A small idler gear on the outside of a toy robot needs something to turn on. A child fits it by hand and must be able to take it out.

Measured from the body's outer face: the hole in the body is 3.1 mm across for 3.8 mm inward, then 2.5 mm for another 1.2 mm, and then opens into free space. The idler has a 3.2 mm bore and lies from 0.2 to 4.9 mm outward. Flanges of its neighbour gears, 5.1 mm out, already keep it from sliding off.

The idler turns at about 170 rpm. If the robot stalls, two meshes together push it sideways with 4.4 N, about 3.5 mm out. No lubricant. We use 400,000 a year.

Since the flanges hold the idler, the pin needs no head. It is a plain 3 mm journal, 8.7 mm long, that ends level with the idler's outer face, 0.2 mm short of the flanges.

I mould it in acetal, which runs dry against the gear and is springy enough for a snap. The inner end steps down to 2.4 mm, and its shoulder sits on the step in the hole. Two prongs pass the 2.5 mm lip and catch behind it with 0.3 mm barbs. Their backs slope at 45 degrees, so a firm pull brings the pin out.

The slit between the prongs is 4.2 mm long and ends 2 mm inside the body's face, so the pin is solid where it bends most. There the stress is 4.4 x 3.5 / 2.65 = 6 MPa, about a tenth of what acetal stands. The prongs bend too. At worst one of them alone braces the pin at the hole's far end, 5 mm in, with 4.4 x 3.5 / 5 = 3.1 N. At the slit's end, 3 mm from there, one prong has a section modulus of 0.275 mm³, and the stress is 3.1 x 3 / 0.275 = 34 MPa, a little over half of what acetal stands. The pin holds a stall.

The part in FreeCAD (millimetres):

```python
"""Idler pin. z = 0 is its shoulder, 3.8 mm inside the body's outer face, and z points into the body."""

import math

import FreeCAD as App
import Part
from FreeCAD import Vector

PEG_D, SMALL_PEG_D = 3.0, 2.4
FIT = 0.1  # clearance of a peg in its seat
SEAT_D = PEG_D + FIT
SMALL_SEAT_D = SMALL_PEG_D + FIT
BARB, BARB_W = 0.3, 0.6  # height, and width as a share of the pin; on its way in a prong is strained about 3%
BARB_L, SLIT_L, SLIT_W = 1.2, 4.2, 0.9
LIP_L = 1.2
END_FLOAT = 0.2
LEAD_IN = 0.3
BODY_W = 26
FLANK_X = BODY_W / 2
SOCKET_DEPTH = 5
FLANGE_T = 1.4
GEAR_OUT_X = 19.5
AXLE_D = 4.5
IDLER_PIN_X, IDLER_SHOULDER_X = GEAR_OUT_X - FLANGE_T - END_FLOAT, FLANK_X - SOCKET_DEPTH + LIP_L


def turned(points):
    """A section in the XZ plane through (radius, z) points, to revolve about z."""
    corners = [Vector(r, 0, z) for r, z in points]
    return Part.Face(Part.makePolygon(corners + corners[:1]))


def slit(tip_z, length, width=SLIT_W):
    """The room between the prongs of a peg that ends at tip_z; it is open along x."""
    room = Part.makeBox(2 * AXLE_D, width, 2 * length, Vector(-AXLE_D, -width / 2, tip_z - length))
    return room.makeFillet(0.3, [e for e in room.Edges if e.BoundBox.XLength > AXLE_D])


def snap_end(neck_l, d=PEG_D, hole_d=SEAT_D):
    """A peg on z = 0 for a hole neck_l long. Its barbs point along y; they are narrow and oval, so that the hole closes the prongs squarely."""
    crest_r, tip_z = hole_d / 2 + BARB, neck_l + BARB_L
    ramp = crest_r + 0.04 - d / 2
    section = turned([(0, neck_l - 0.1), (d / 2 - 0.1, neck_l - 0.1), (d / 2 + ramp, neck_l + ramp), (d / 2 - 0.1, tip_z), (0, tip_z)])
    barbs = section.revolve(Vector(0, 0, 0), Vector(0, 0, 1), 360)

    oval_r = (d + 0.1) / 2
    x = BARB_W * d / 2
    y = crest_r - oval_r + math.sqrt(oval_r**2 - x**2)
    oval = Part.Wire([
        Part.LineSegment(Vector(x, -y, 0), Vector(x, y, 0)).toShape(),
        Part.Arc(Vector(x, y, 0), Vector(0, crest_r, 0), Vector(-x, y, 0)).toShape(),
        Part.LineSegment(Vector(-x, y, 0), Vector(-x, -y, 0)).toShape(),
        Part.Arc(Vector(-x, -y, 0), Vector(0, -crest_r, 0), Vector(x, -y, 0)).toShape(),
    ])
    barbs = barbs.common(Part.Face(oval).extrude(Vector(0, 0, tip_z)))
    return barbs.fuse(plain_peg(tip_z, d)).removeSplitter()


def plain_peg(length, d=PEG_D):
    peg = Part.makeCylinder(d / 2, length)
    return peg.makeChamfer(LEAD_IN, [e for e in peg.Edges if e.CenterOfMass.z > length - 0.01])


length = IDLER_PIN_X - IDLER_SHOULDER_X
neck_l = LIP_L
d = SMALL_PEG_D
hole_d = SMALL_SEAT_D
slit_l = SLIT_L

pin = Part.makeCylinder(PEG_D / 2, length, Vector(0, 0, -length))
pin = pin.makeFillet(0.3, [e for e in pin.Edges if e.CenterOfMass.z < -length + 0.01])
pin = pin.fuse(snap_end(neck_l, d, hole_d)).removeSplitter()
pin = pin.cut(slit(neck_l + BARB_L, slit_l)).removeSplitter()

result = pin
Part.show(result)
```
